This cover closes the right side of a tracked pool robot, inside the track's loop, and carries a float.

Datum: the front axle at the side frame's outer face; x rearward, z up, y outward, in mm.

- Frame plate: 4 thick, with 4.5 free behind it at the holes and slots. Holes of 7.3 at (81, −2), (175, −18) and (277, −32). Slots 13 × 4.2, whose edges nearest the track lie at (99, 27) and (235, 3) above, (99, −44) and (247, −44) below.
- Track: inner face at radius 57.1 round the datum and 28.5 round (322.5, −29); outer edge at y 41.
- Wheels and their screws reach y 35 on the axles, y 33 elsewhere.
- Float: 24 thick, from y 12.5, with 9.6 holes in line with the frame's; lifts with 3.4 N.
- The robot, 108 N, may lie on this cover.
- Overall reach: at most y 50.
- Removable without screws; sun and pool water.
- 60,000 a year.

Sun and knocks call for ASA, and the volume for injection moulding. The shell is 3 mm thick and follows the track's loop 0.5 mm inside both runs, and about 2 mm inside both ends. It is a low pyramid with a 20° bevel round the edge, and peaks at y 45.5, beyond the track, so it meets a pool wall first. The spigots have 0.15 mm of play each way. The outer posts stand 196 mm apart, and the upper run's front end lies 69 mm ahead of them, so the cover can tilt and rise there by 0.15 + 0.3 × 69 / 196 = 0.26 mm, which leaves 0.24 mm to the moving track. With its ends merely moved in by 1.7 mm, the edge would lie only 0.2 mm inside the run there, and the track might rub. So the front end's radius is also 0.15 mm smaller, and the rear end's as much larger, which keeps the edge parallel to the run.

Three posts stand on the frame. Their 10 mm shoulders carry the load and 7 mm spigots locate them in the holes. If the robot lies on one post, 108 N on the ring between 10 and 7.3 mm gives 3 MPa. The posts are cored, and stretch the float's holes to hold it.

Four arms snap through the slots. They are about 43 mm long and 3 mm thick, and their barbs catch by 0.75 mm. Bending them strains the plastic by 1.5 × 3 × 0.75 / 43² = 0.2%, which does no harm. No pull would slide barbs with square holding faces out of the slots, and the cover couldn't be taken off unbroken, so these faces slope at 45°. An arm thins from 3 to 2.2 mm toward its barb, so it bends about like one of 12 × 2.8 mm (22 mm⁴, ASA of 2200 MPa), and then presses with 3 × 2200 × 22 × 0.75 / 43³ = 1.4 N. With a friction of 0.3, the four let go at 4 × 1.4 × 1.3 / 0.7 = 10 N, well above the float's 3.4 N. Prying the cover off is still to be tested.

CAD program (FreeCAD, mm):

```python
"""Right cover. x runs rearward, y up from the floor, and -z outward from the robot's middle; the brief's datum lies at (-161, 67.6, -163).
It is built with z outward, and mirrored at the end."""

import math
import FreeCAD as App
import Part
from FreeCAD import Vector

WALL = 3
PIN_DRAFT = 0.5
TOOTH_PITCH = 10.57
DRIVE_GROOVES = 35
REAR_GROOVES = 18
TRACK_T = 3.5
LUG_H = 7
DRIVE_R, REAR_R = (n * TOOTH_PITCH / math.tau - TRACK_T / 2 for n in (DRIVE_GROOVES, REAR_GROOVES))
TRACK_SHORT = 1.7
WHEELBASE = 322.5
FRONT_AXLE = (-161, DRIVE_R + TRACK_T + LUG_H)
REAR_AXLE = (FRONT_AXLE[0] + WHEELBASE, REAR_R + TRACK_T + LUG_H)


def polar(centre, radius, angle):
    return Vector(centre[0] + radius * math.cos(math.radians(angle)), centre[1] + radius * math.sin(math.radians(angle)), 0)


COVER_RIM_Y, COVER_PEAK, COVER_CREASES, COVER_FALL = 198, (77, 46, 208.5), (7, -17), 0.04
COVER_BEVEL = 20
BEVEL_FOOT = (203.5, 0.009)
FRAME_Y = (159, 163)
COVER_POSTS, COVER_HOOKS = [(-80, 66), (14, 50), (116, 36)], [(-62, 1), (74, 1), (-62, -1), (86, -1)]


def oblong(x, y, z, grow=0):
    x0, x1 = min(x) - grow, max(x) + grow
    y0, y1 = min(y) - grow, max(y) + grow
    return Part.makePolygon([Vector(x0, y0, z), Vector(x1, y0, z), Vector(x1, y1, z), Vector(x0, y1, z), Vector(x0, y0, z)])


def pad(x, y, z0, z1, draft):
    """A rectangular block from z0 to z1; the draft narrows it toward z1."""
    less = abs(z1 - z0) * math.tan(math.radians(draft))
    return Part.makeLoft([oblong(x, y, z0), oblong(x, y, z1, -less)], True, True)


def peg(spots, z0, z1, d, draft):
    """Round bosses or cored holes, d across at z0; the draft narrows them toward z1."""
    far = d / 2 - abs(z1 - z0) * math.tan(math.radians(draft))
    way = Vector(0, 0, 1 if z1 > z0 else -1)
    return [Part.makeCone(d / 2, far, abs(z1 - z0), Vector(x, y, z0), way) for x, y in spots]


TOP_RUN = 2 * math.degrees(math.atan((DRIVE_R - REAR_R) / WHEELBASE))  # the slope of the track's upper run


def teardrop(grow, short=0):
    """Side view of what the track goes round; its ends are drawn in by so much, and its runs stay where they are."""
    less = short * math.tan(math.radians(TOP_RUN / 2))  # so much the front end shrinks between the runs, and the rear one grows
    nose, tail = (FRONT_AXLE[0] + short, FRONT_AXLE[1] - less), (REAR_AXLE[0] - short, REAR_AXLE[1] + less)
    ends = [(nose, DRIVE_R - less + grow, (90 - TOP_RUN, 180, 270)), (tail, REAR_R + less + grow, (-90, 0, 90 - TOP_RUN))]
    front, rear = ([polar(centre, r, a) for a in angles] for centre, r, angles in ends)
    return Part.Wire([
        Part.Arc(*front).toShape(),
        Part.LineSegment(front[-1], rear[0]).toShape(),
        Part.Arc(*rear).toShape(),
        Part.LineSegment(rear[-1], front[0]).toShape(),
    ])


def run_height(x, way):
    """Height of the track's inner face on its upper (1) or lower (-1) run."""
    upper = FRONT_AXLE[1] + (DRIVE_R - (x - FRONT_AXLE[0]) * math.sin(math.radians(TOP_RUN))) / math.cos(math.radians(TOP_RUN))
    return upper if way > 0 else TRACK_T + LUG_H


HOOKS = [(x, run_height(x, way) - way * 13, way) for x, way in COVER_HOOKS]  # x, height of the barbed face, the way it looks


def cover_body(by):
    """A low pyramid over the teardrop, whose ridges are the two crossing creases, with a bevel round its edge."""
    one, two = (Vector(-math.sin(math.radians(a)), math.cos(math.radians(a)), 0) for a in COVER_CREASES)
    rise = math.tan(math.radians(COVER_BEVEL))
    foot = App.Placement(
        Vector(0, 0, BEVEL_FOOT[0] - by / math.cos(math.radians(COVER_BEVEL))),
        App.Rotation(Vector(0, 1, 0), -math.degrees(math.atan(BEVEL_FOOT[1]))),
    )
    outlines = []
    for inward in (-30, 22):
        outline = teardrop(-0.5 - inward, TRACK_SHORT)
        outline.Placement = foot * App.Placement(Vector(0, 0, inward * rise), App.Rotation())
        outlines.append(outline)
    bevel = Part.makeLoft(outlines, True, True)

    z0, z1 = COVER_RIM_Y - by, COVER_PEAK[2] + 1
    less = (z1 - z0) * math.tan(math.radians(4))
    low = teardrop(-0.5 - by, TRACK_SHORT).translated(Vector(0, 0, z0))
    high = teardrop(-0.5 - by - less, TRACK_SHORT).translated(Vector(0, 0, z1))
    body = Part.makeLoft([low, high], True, True).common(bevel)

    for fall in (one + two, one - two, two - one, (one + two) * -1):
        normal = fall * COVER_FALL + Vector(0, 0, 1)
        normal.normalize()
        above = Part.makeBox(1000, 1000, 60, Vector(-500, -500, 0))
        above.Placement = App.Placement(Vector(*COVER_PEAK) - normal * by, App.Rotation(Vector(0, 0, 1), normal)) * above.Placement
        body = body.cut(above)
    return body


def side_cover():
    inner, outer = FRAME_Y
    posts = peg(COVER_POSTS, outer, 210, 10, -PIN_DRAFT) + peg(COVER_POSTS, outer, inner - 1, 7, 2)
    fittings = posts[0].multiFuse(posts[1:])
    for bore in peg(COVER_POSTS, inner - 1, 210, 4.6, PIN_DRAFT):
        fittings = fittings.cut(bore)

    snaps = []
    for x, z, way in HOOKS:  # snap arms; their barbs hold by faces at 45 degrees, which a pull slides out of the slots
        snaps.append(pad((x - 6.3, x + 6.3), (z + way * 0.25, z - way * 2.85), 210, inner - 3.5, PIN_DRAFT))
        snaps.append(pad((x - 6, x + 6), (z + way * 1, z - way), 210, COVER_RIM_Y, PIN_DRAFT))
        barb = [(inner + 0.85, z - way), (inner - 0.9, z + way * 0.75), (inner - 1.1, z + way * 0.75), (inner - 3.4, z - way * 0.5), (inner - 3.4, z - way)]
        outline = Part.makePolygon([Vector(x - 5.5, up, out) for out, up in barb + barb[:1]])
        snaps.append(Part.Face(outline).extrude(Vector(11, 0, 0)))
    fittings = fittings.multiFuse(snaps)

    room = cover_body(1.2).fuse(Part.makeBox(400, 120, 46, Vector(-200, -10, 152)))
    fittings = fittings.common(room)
    return cover_body(0).cut(cover_body(WALL)).fuse(fittings).removeSplitter()


result = side_cover().mirror(Vector(0, 0, 0), Vector(0, 0, 1))
Part.show(result)
```
